Design the padding for a backless bar stool, sat on daily at home.

1. It sits on a round plywood board 372 mm across and 12 mm thick, whose top is the datum. The outer part of the board's underside is stepped up by 1.65 mm to take the cover's edge. Four tee nuts, 110 mm from the board's middle, have flanges 19 mm across that stand 1.3 mm above its top.
2. A 1 mm fabric cover, cut as one flat disc, is stretched over it and fastened under the board. It must lie without wrinkles on top and at the sides.
3. The finished seat may be up to 400 mm across and stand 50 mm above the board.
4. The board's edge must not be felt under the thighs.
5. The sitter weighs up to 1,110 N.
6. Each pad must come out the same, at 2,000 a year.

Cut slab foam would need a separate strip glued round the board's edge, and the joint would show through a thin cover. At this volume a two-part mould is worth having, and polyurethane foam can form top and edge in one piece.

The pad is 392 mm across and 43 mm high. Its middle is flat for 140 mm, and from there an elliptical curve falls to an upright side, with no corner for the flat disc to pucker over.

Below the board's top the side goes on as a skirt 10 mm thick and 10.35 mm deep. The skirt stops level with the step under the board, so the cover passes from foam to wood without a ridge. Its lower outer corner is rounded to 8 mm, where the cover turns inward. The board fits inside the skirt, which centres the pad for gluing. The pad's underside is flat, and the tee nuts' flanges press 1.3 mm into it.

The order asks for foam that gives 40% at about 10 kPa, as the shape alone will not hold the sitter off the board. Even spread over the whole pad, 1,110 N comes to 9 kPa, and above the board's edge the foam is only 17 mm thick. Soft seat foam, which gives 40% at about 4 kPa, would be squeezed by well over half. The firmer foam gives just under 40% at 9 kPa, which leaves about 10 mm above the edge. A light sitter will find the seat firm. A sitter's weight is never spread quite evenly, so a first pad must be sat on to find out whether the board's edge is felt.

The model, in FreeCAD:

```python
"""Foam: moulded polyurethane that gives 40% at about 10 kPa."""

import math

import FreeCAD as App
import Part
from FreeCAD import Vector

SEAT_D, CROWN_D, COVER_T = 394, 140, 1
FOAM_D, FOAM_H, FOAM_ROUND = SEAT_D - 2 * COVER_T, 43, 8
BOARD_D = 372
BOARD_T = 12
STAPLE_T = 0.65
REBATE_H = COVER_T + STAPLE_T
SKIRT_H = BOARD_T - REBATE_H

r = FOAM_D / 2

# The foam's dome from z = 0 up, on its skirt below
inner = Part.makePolygon([
    Vector(CROWN_D / 2, 0, FOAM_H),
    Vector(0, 0, FOAM_H),
    Vector(0, 0, 0),
    Vector(BOARD_D / 2, 0, 0),
    Vector(BOARD_D / 2, 0, -SKIRT_H),
    Vector(r - FOAM_ROUND, 0, -SKIRT_H),
])
c = FOAM_ROUND * math.sqrt(0.5)
bottom_round = Part.Arc(
    Vector(r - FOAM_ROUND, 0, -SKIRT_H),
    Vector(r - FOAM_ROUND + c, 0, -SKIRT_H + FOAM_ROUND - c),
    Vector(r, 0, -SKIRT_H + FOAM_ROUND),
).toShape()
side = Part.LineSegment(Vector(r, 0, -SKIRT_H + FOAM_ROUND), Vector(r, 0, 0)).toShape()
ellipse = Part.Ellipse(
    Vector(r, 0, 0), Vector(CROWN_D / 2, 0, FOAM_H), Vector(CROWN_D / 2, 0, 0)
)
dome = Part.ArcOfEllipse(ellipse, 0, math.pi / 2).toShape()

profile = Part.Face(Part.Wire(inner.Edges + [bottom_round, side, dome]))
result = profile.revolve(Vector(0, 0, 0), Vector(0, 0, 1), 360)
Part.show(result)
```
